- The hinge barrel of a welded arm that swings a few degrees on a fixed pin of 40.
- Datum: the arm's centre plane, across the pin.
- Two flanged bronze bushes, 40 x 44, are pressed in from the ends. Each goes 24 deep; its flange is 53 across and 2 thick.
- Fixed blocks stand with their inner faces 172.5 to each side. Leave about 0.5 of side play at each flange.
- Two cheeks of 12 plate, from 140 to 152 on each side, are welded round the barrel in holes of 70.4.
- Each bush carries up to 11 kN; a side push of 4 kN goes into a flange.
- Welding pulls the arm out of true, yet the bushes must line up.
- 40 a year, indoors, greased.

Alignment decides how this barrel is made. It is turned from thick S355 tube, which welds well to the cheeks, and the two bush seats are bored to size only after the arm is welded. Both then lie on one axis, whatever the heat has done.

The length of 340 puts the end faces 170 out. With a flange of 2 that leaves the 0.5 of play to each block. Set that far apart, the bushes resist the arm's twisting with little force: 11 kN on 40 x 24 is 11.5 MPa, which is light for bronze at this slow swing.

The outside is 70, to fit the cheeks' holes. Each seat is 44 across and 26 deep, which leaves 2 beyond the bush, and has 13 of steel round it. The end face backs the whole 53 flange. Between the seats the bore is 42 and clears the pin.

The part in CadQuery (millimetres):

```python
"""Pivot tube."""

import cadquery as cq

LEAD = 0.5  # lead-in chamfer
BUSH_OD = 44
BUSH_L = 26
TUBE_D, TUBE_WALL, TUBE_L = 70, 14, 340


def half_section(*points):
    """The (radius, z) outline of a turned piece."""
    return cq.Workplane("XZ").polyline(points).close()


BUSH_SEAT = [
    (BUSH_OD / 2 + LEAD, TUBE_L / 2),
    (BUSH_OD / 2, TUBE_L / 2 - LEAD),
    (BUSH_OD / 2, TUBE_L / 2 - BUSH_L),
    (TUBE_D / 2 - TUBE_WALL, TUBE_L / 2 - BUSH_L),
]


def make_pivot_tube():
    end = [(TUBE_D / 2, TUBE_L / 2), *BUSH_SEAT]
    section = half_section(*end, *[(r, -z) for r, z in end[::-1]])
    return section.revolve(360, (0, 0, 0), (0, 1, 0))


result = make_pivot_tube()
```
